The front of a robot's bridge needs a screen that keeps screws and fingers away from the rails and belt. Positions count from the middle of the beam's front face. The end plates offer M4 threads 325 mm to each side, 36 mm above and below the middle. A carriage runs along behind, 2 mm inside that face, and its arms reach out past the screen with their near edges 49.5 mm above and below the middle. They carry a plate that travels 5 mm in front of the face. The beam's two flanges, 6 mm thick, end flush with the face, and their inner sides lie 60 mm above and below the middle. The screen bears no load. Robots built a year: 200.

This cover lives in a 7 mm gap between two moving parts, so it is a flat sheet with no folds. It is 2 mm thick, which leaves 2 mm to the carriage behind and 3 mm to the plate in front.

Its height is 96 mm, so each row of arms passes with 1.5 mm to spare. The length of 660 mm covers both end plates. Four 4.8 mm holes give the M4 screws some play to centre it between the arms.

DC01 is laser cut, its outer edges are broken by 0.3 mm, and it is powder coated. The weakness is stiffness: held only at its ends, it moves 2 mm under a push of about 5 N in the middle, and then rubs on the carriage. It is a screen, not a place to lean on.

Alone it also misses part of its task: a 12 mm slot stays open for the arms between each long edge and the beam's flange, and a small screw or a fingertip gets through to the rails. Against screws, the beam's designer is asked for a strip brush on each flange's front edge, with 12 mm bristles that reach the screen. Its holder may be at most 3 mm thick, which leaves 2 mm to the plate in front, and no higher than the flange's 6 mm, so that it clears the arms. The arms bend the bristles at every pass, so the brushes wear and must be replaceable.

A brush stops no finger, and no other height of the screen does either, since the arms alone take 9 mm of each slot. That need stays missed here, so the robot may run only behind an interlocked guard or a light curtain that stops it. Which of the two is the lead engineer's choice.

CAD program (CadQuery, mm):

```python
"""Front cover."""

import cadquery as cq

HALF = 330                      # half the width of the base, and of the gap between the posts
SHEET = 2
END_T = 10
COVER_H, COVER_SCREW_Z = 96, 36
END_SCREW_X = HALF - END_T / 2
EDGE_BREAK = 0.3                # of the cut edges of large sheets, which are brushed after the laser

cover = (
    cq.Workplane("XZ")
    .rect(2 * HALF, COVER_H)
    .extrude(SHEET)
    .edges("|Y")
    .fillet(1)
    .faces("|Y")
    .edges()
    .chamfer(EDGE_BREAK)
    .faces("<Y")
    .workplane()
    .rarray(2 * END_SCREW_X, 2 * COVER_SCREW_Z, 2, 2)
    .hole(2 * 2.4)
)

result = cover
```
